- Job: one of four columns that carry a gripper's lower half from its upper frame.
- Datum: the deck's top face, z = 0.
- Below: a 6.5 mm aluminium deck with a through M4 thread and, at its top, a coaxial seat 6 mm in diameter and 1.2 mm deep.
- Above: a 4 mm plate with its underside at z = 29 and a 6 mm reamed hole. An M4 × 10 button-head screw enters from above.
- The two plates must stay in line without relying on threads.
- Worst load, a collision: 70 N sideways, 92 N along the axis and 1.0 N m at each end.
- A circuit board leaves a clear circle of 10.5 mm diameter round the axis.
- It is tightened with a spanner. 4,000 a year, used in dry air.

Threads centre poorly, so each end has a 5.95 mm pilot: 1 mm high in the deck's seat and 2 mm high in the plate above. They set the position and take the side force. The upper pilot is shorter than the plate is thick, so the screw clamps the plate and not the post's end.

The body is 8 mm hexagon bar. It needs no milling for the spanner, and its 9.2 mm corners stay inside the free circle. Its length between shoulders is 29 mm.

At the foot, an M4 stud reaches 6 mm down and stays inside the deck. A 3 mm relief lets the shoulder seat. To keep the foot from lifting, the stud must hold 1.0 N m / 3.9 mm + 92 N = 350 N, or 50 MPa in the relief. 7075-T6 leaves plenty for tightening. The top is tapped M4 for 9.5 mm. Both ends are turned.

The part in CadQuery (millimetres):

```python
"""Post."""

import math
import cadquery as cq

BREAK = 0.3  # chamfer on edges and lead-ins
TAP_DRILL = {2: 1.6, 2.5: 2.05, 3: 2.5, 4: 3.3, 5: 4.2}
POST_L = 29
POST_HEX = 8
POST_STUD, POST_LEAD, POST_RELIEF_D, POST_RELIEF, POST_THREAD, POST_DEPTH = 6, 0.5, 3, 1.1, 9.5, 11
PILOT_D = 6
PILOT_PLAY = 0.05
PILOT_FOOT = 1
PILOT_TOP = 2


def tan(angle):
    return math.tan(math.radians(angle))


def hexagon_ends(across, low, high):
    """The turned outline of a hexagon: 30 degree chamfers that just clear its flats."""
    flat, corner = across / 2 - 0.1, across / math.sqrt(3) + 0.1
    drop = (corner - flat) * tan(30)
    return [(flat, low), (corner, low + drop), (corner, high - drop), (flat, high)]


def post_ends():
    """The turned outline of a post's foot, from the stud's tip to the hexagon, and of its top, from the hexagon up."""
    pilot, top, ends = (PILOT_D - PILOT_PLAY) / 2, POST_L + PILOT_TOP, hexagon_ends(POST_HEX, 0, POST_L)
    foot = [(2 - POST_LEAD, -POST_STUD), (2, POST_LEAD - POST_STUD), (2, -PILOT_FOOT), (pilot - BREAK, -PILOT_FOOT), (pilot, BREAK - PILOT_FOOT), (pilot, 0), *ends[:2]]
    return foot, [*ends[2:], (pilot, POST_L), (pilot, top - BREAK), (pilot - BREAK, top)]


foot, top = post_ends()
hexagon = cq.Workplane("XY").polygon(6, 2 * POST_HEX / math.sqrt(3)).extrude(POST_L + PILOT_TOP, both=True)
# thread relief
relief = (
    cq.Workplane("XY", origin=(0, 0, -PILOT_FOOT))
    .circle(PILOT_D / 2)
    .circle(POST_RELIEF_D / 2)
    .extrude(-POST_RELIEF)
)
post = (
    cq.Workplane("XZ")
    .polyline([(0, -POST_STUD), *foot, *top, (0, POST_L + PILOT_TOP)])
    .close()
    .revolve(360, (0, 0, 0), (0, 1, 0))
    .intersect(hexagon)
    .cut(relief)
    .faces(">Z")
    .workplane(origin=(0, 0, 0))
    .cboreHole(TAP_DRILL[4], 4, POST_THREAD, POST_DEPTH)
)

result = post
```
